In a desk's letter gallery, this shelf carries two shallow drawers side by side over a low open recess. Heights are from the writing surface and depths from the gallery's front, in mm.

What it must suit:
- uprights 375 apart, which may be cut 3 deep
- its upper face at height 56, with at least 45 clear beneath it
- a gallery 186 deep, closed by a panel behind
- a divider between the drawers, 3 thick, on the middle line, from the front to a depth of 95; only its tongue, 3 long and from a depth of 10 to 85, goes into the shelf
- a trim strip 5 thick across the front, whose top edge is level with the shelf and which hides its edge
- drawers and contents of about 20 N

The desk is used daily in a heated room. 60 shelves a year.

At 6 thick, the shelf leaves 50 clear in the recess. It is mahogany, sawn from thin stock, routed and varnished.

The front is cut back 5, so the trim strip lies in front of it and finishes flush with the uprights. That leaves 181 of depth. Tenons 3 long at each end go into the uprights. They are set back from the shelf's edges, so the front shoulder and the trim strip hide the end of each cut.

The divider's tongue stands in a groove 3 deep, open at the front and ending at a depth of 95. This halves the thickness at mid-span, but only over the front half; the rear 91 stays whole. Even if that part alone carried 20 N in the middle, the stress would be 20 × 375 / 4 / 546 = 3.4 MPa, which is low for mahogany.

The part in FreeCAD (millimetres):

```python
"""Lower shelf, upper face up and front towards -Y.

The origin is on the middle line, 93 behind the gallery's front and 53 above the writing surface.
"""

import FreeCAD as App
import Part
from FreeCAD import Vector

FIT = 0.2                                                 # glue room in housings and recesses
CORNER = 2
NOTCH = 10
WIDTH = 1140
GALLERY_D = 186
THIN = 6
THIN_HOUSING = 3
HOLE_W = 121
DIVIDER_T = 3
DIVIDER_D = 95                                            # the divider's tongue is glued over 75 of the shelf's cross grain
HOLE_PITCH = HOLE_W + THIN
BAY_W = 3 * HOLE_PITCH - THIN
DIVIDER_Y = (DIVIDER_D - GALLERY_D) / 2
ARCH_T = 5


def rounded_block(x, y, bottom, length, width, height, radius):
    """A block centred on x and y, with its upright edges rounded."""
    block = Part.makeBox(length, width, height, Vector(x - length / 2, y - width / 2, bottom))
    upright = [e for e in block.Edges if e.BoundBox.ZLength > height / 2]
    return block.makeFillet(radius, upright)


def recess(x, y, top, length, width, depth, radius=CORNER):
    """A routed recess, groove or rebate, with room for what goes into it."""
    return rounded_block(x, y, top - depth, length + FIT, width + FIT, depth, radius)


def housed_board(span, width=GALLERY_D, thickness=THIN, tenon=THIN_HOUSING):
    """A board with a shouldered tenon at each end."""
    length = span + 2 * tenon
    board = Part.makeBox(length, width, thickness, Vector(-length / 2, -width / 2, -thickness / 2))
    notches = [
        rounded_block(x, y, -thickness / 2, 2 * NOTCH, 2 * NOTCH, thickness, CORNER)
        for x in (-span / 2 - NOTCH, span / 2 + NOTCH)
        for y in (-width / 2, width / 2)
    ]
    return board.cut(notches)


# set back behind the trim strip
setback = Part.makeBox(WIDTH, 2 * ARCH_T, THIN, Vector(-WIDTH / 2, -GALLERY_D / 2 - ARCH_T, -THIN / 2))

result = (
    housed_board(BAY_W)
    .cut(recess(0, DIVIDER_Y, THIN / 2, DIVIDER_T, DIVIDER_D, THIN_HOUSING, DIVIDER_T / 2))
    .cut(setback)
)
Part.show(result)
```
